- Supports the supply cables where they leave the rear of a wall crawler, so that their weight stays off the plugs.
- It joins the rear face of a 4 mm aluminium plate that stands across the cables. The plate has an opening 54 mm wide with a round bottom of 27 mm radius; that radius's centre is the datum axis. The opening's top is free, so cables are laid in from the side away from the wall.
- Bolt heads on the plate begin 41 mm from the axis.
- There is 100 mm of free length behind the plate.
- Cables hang sideways to the axis and weigh 12 kg (118 N). Two straps, 7 mm wide, hold them.
- Outdoors; 12 a year.

The cables must go in from the side and then lie on something smooth that carries on from the plate's opening. A half tube does both. It is laser cut from 3 mm 5052-H32 sheet and rolled to 60 mm outside, so its 27 mm inner radius runs flush with the opening. This alloy rolls and welds well, and the end is welded to the plate.

The length of 84 mm spreads the cables' weight and leaves room for two straps. Their notches are 8 mm wide and about 6 mm deep in both rims, centred 17 and 70 mm from the plate, so the straps cannot slide along.

If the whole 118 N hung at the far end, the moment at the first notches would be 118 × 71 = 8.4 N·m, which bends the remaining section to about 3 MPa.

The hanging cables bend over the free end and across the notches, and would chafe on square edges there. So the inner edges of the free end, the rims and the notches are rounded to a radius of 1.5 mm after rolling. For this radius to run on without a break, the corners of the rims have a radius of 3 mm and those of the notches' floors 0.5 mm, both laser cut. That leaves each strap a flat floor of 8 - 2 × 0.5 = 7 mm. The end at the plate stays square for the weld.

The part in build123d (millimetres):

```python
"""Saddle. A half tube along X, open toward +Z, with notches for the umbilical's straps."""

from math import radians, tan
from build123d import *

SADDLE_R = 30
SADDLE_T = 3
SADDLE_L = 84
SADDLE_NOTCHES = (17, 70)
SADDLE_NOTCH = 12
SADDLE_EDGE = 1.5  # radius of the inner edges, so that the cables don't chafe
RIM_CORNER, FLOOR_CORNER = 3, 0.5  # radii of the rims' corners and of those in the notches' floors
WAYS = {"+X": (1, 0, 0), "-X": (-1, 0, 0), "+Y": (0, 1, 0), "-Y": (0, -1, 0), "+Z": (0, 0, 1), "-Z": (0, 0, -1)}
CENTRE = [(0, 0)]


def outline(*corners):
    """A polygon; a corner (u, v, r) is rounded."""
    area = sum(a[0] * b[1] - b[0] * a[1] for a, b in zip(corners, corners[1:] + corners[:1]))
    with BuildSketch(mode=Mode.PRIVATE) as sketch:
        Polygon(*[c[:2] for c in corners][:: 1 if area > 0 else -1], align=None)
        for u, v, r in (c for c in corners if len(c) > 2 and c[2]):
            fillet(sketch.vertices().sort_by_distance((u, v, 0))[0], r)
    return sketch.sketch


def discs(d, points=CENTRE):
    with BuildSketch(mode=Mode.PRIVATE) as sketch:
        with Locations(*points):
            Circle(d / 2)
    return sketch.sketch


def pad(sketch, axis, a, b, mode=Mode.ADD):
    """Extrudes a sketch from a to b along X, Y or Z."""
    plane = {"X": Plane.YZ.offset(a), "Y": Plane.XZ.offset(-a), "Z": Plane.XY.offset(a)}[axis]
    extrude(plane * sketch, amount=abs(b - a), dir=WAYS[("+" if b > a else "-") + axis], mode=mode)


def pocket(sketch, axis, a, b):
    pad(sketch, axis, a, b, Mode.SUBTRACT)


with BuildPart() as part:
    # a tube with its seam in the top, which is cut away; 1 mm too long, for the cut at the free end
    pad(discs(2 * SADDLE_R).rotate(Axis.Z, 90), "X", 0, SADDLE_L + 1)
    pocket(discs(2 * (SADDLE_R - SADDLE_T)).rotate(Axis.Z, 90), "X", 0, SADDLE_L + 1)
    # one cut, seen from the side, makes the rims, their notches and the free end; the corners at the plate stay square
    floor, cut = -(SADDLE_R - SADDLE_T / 2) * tan(radians(SADDLE_NOTCH)), [(-1, 0)]
    for x in SADDLE_NOTCHES:
        cut += [(x - 4, 0, RIM_CORNER), (x - 4, floor, FLOOR_CORNER), (x + 4, floor, FLOOR_CORNER), (x + 4, 0, RIM_CORNER)]
    cut += [(SADDLE_L, 0, RIM_CORNER), (SADDLE_L, -2 * SADDLE_R), (2 * SADDLE_L, -2 * SADDLE_R), (2 * SADDLE_L, 2 * SADDLE_R), (-1, 2 * SADDLE_R)]
    pocket(outline(*cut), "Y", -2 * SADDLE_R, 2 * SADDLE_R)
    inside = part.faces().sort_by(SortBy.AREA)[-2]  # only the outside is larger
    fillet(inside.edges().sort_by(Axis.X)[1:], SADDLE_EDGE)  # all but the edge at the plate

result = part.part
```
